Turning this screw raises or lowers one corner of a heavy table. Heights are from the floor. Its lower end rests in a loose foot disc with a spherical seat of radius 25 mm centred at 34 mm, a hub 13 mm high, a 15 mm through hole and, below that, a recess whose ceiling is at 8 mm. An M6 x 12 screw clamps a 22 mm washer, 2 mm thick, to the stem's tip from below; the disc must still turn and tilt 2.5 degrees. Above, the stem enters an M24 x 3 thread 30 mm long that starts at 45 mm, and it must travel 5 mm in and 30 mm out with 24 mm engaged. A 12 mm lock nut runs between. The load reaches 18 kN, and a spanner 12.3 mm thick must fit at every height. It works indoors amid spatter and grinding dust; 1,600 a year.

I turn it from 30 hexagon bar in C45, so the spanner flats come with the stock, and zinc plate it against rust.

The lower end is a ball of radius 25 to match the seat. A 12 neck passes through the disc and ends at 7.2, which is 0.8 below the recess ceiling. The washer can be clamped hard on the neck while the disc stays free. At 2.5 degrees the neck shifts about 1.1 in its 1.5 of side clearance.

The hexagon stops at 28. Even with the nut down on it, 15 remains above the hub for the spanner. A relief 19.6 across and 5 wide lets the threading tool run out; it is the smallest section that carries the table's load, at 18 kN / 302 mm² = 60 N/mm².

The thread runs up to 105, so at 30 out there is still 27.8 of full thread engaged. A centre in the top end takes the tailstock.

The model, in CadQuery:

```python
"""Levelling stem."""

from math import cos, radians, sqrt, tan
import cadquery as cq

THREAD = 24
BALL_RADIUS, BALL_CENTRE = 25, 34
NECK_D, NECK_END = 12, 7.2  # stands through the disc, so that the disc stays free
HEX, HEX_TOP = 30, 28  # leaves 15 for the spanner between hub and nut
RELIEF_D, RELIEF_WIDTH, STEM_TOP, STEM_CHAMFER = 19.6, 5, 105, 2.2
CENTRE_DEPTH = 3.5  # for the tailstock
SCREW = 6
SCREW_PITCH = 1
SCREW_TAP_DEPTH, SCREW_DRILL_DEPTH = 13, 17


def ball_height(radius):
    """Height of the ball seat at a distance from its axis."""
    return BALL_CENTRE - sqrt(BALL_RADIUS**2 - radius**2)


corner = HEX / 2 / cos(radians(30))
stem = (
    cq.Workplane("XZ")
    .moveTo(NECK_D / 2, ball_height(NECK_D / 2))
    .threePointArc((THREAD / 2, ball_height(THREAD / 2)), (corner + 1, ball_height(corner + 1)))
    .lineTo(corner + 1, HEX_TOP)
    .lineTo(RELIEF_D / 2, HEX_TOP)
    .lineTo(RELIEF_D / 2, HEX_TOP + RELIEF_WIDTH)
    .lineTo(THREAD / 2, HEX_TOP + RELIEF_WIDTH)
    .lineTo(THREAD / 2, STEM_TOP - STEM_CHAMFER)
    .lineTo(THREAD / 2 - STEM_CHAMFER, STEM_TOP)
    .lineTo(CENTRE_DEPTH * tan(radians(30)), STEM_TOP)
    .lineTo(0, STEM_TOP - CENTRE_DEPTH)
    .lineTo(0, NECK_END)
    .lineTo(NECK_D / 2, NECK_END)
    .close()
    .revolve(360, (0, 0), (0, 1))
)
stem = stem.intersect(cq.Workplane("XY").polygon(6, 2 * corner).extrude(STEM_TOP))

neck_end = cq.Workplane("XY", origin=(0, 0, NECK_END))
stem = stem.cut(neck_end.circle(SCREW / 2).extrude(SCREW_TAP_DEPTH))
stem = stem.cut(neck_end.circle((SCREW - SCREW_PITCH) / 2).extrude(SCREW_DRILL_DEPTH))

result = stem
```
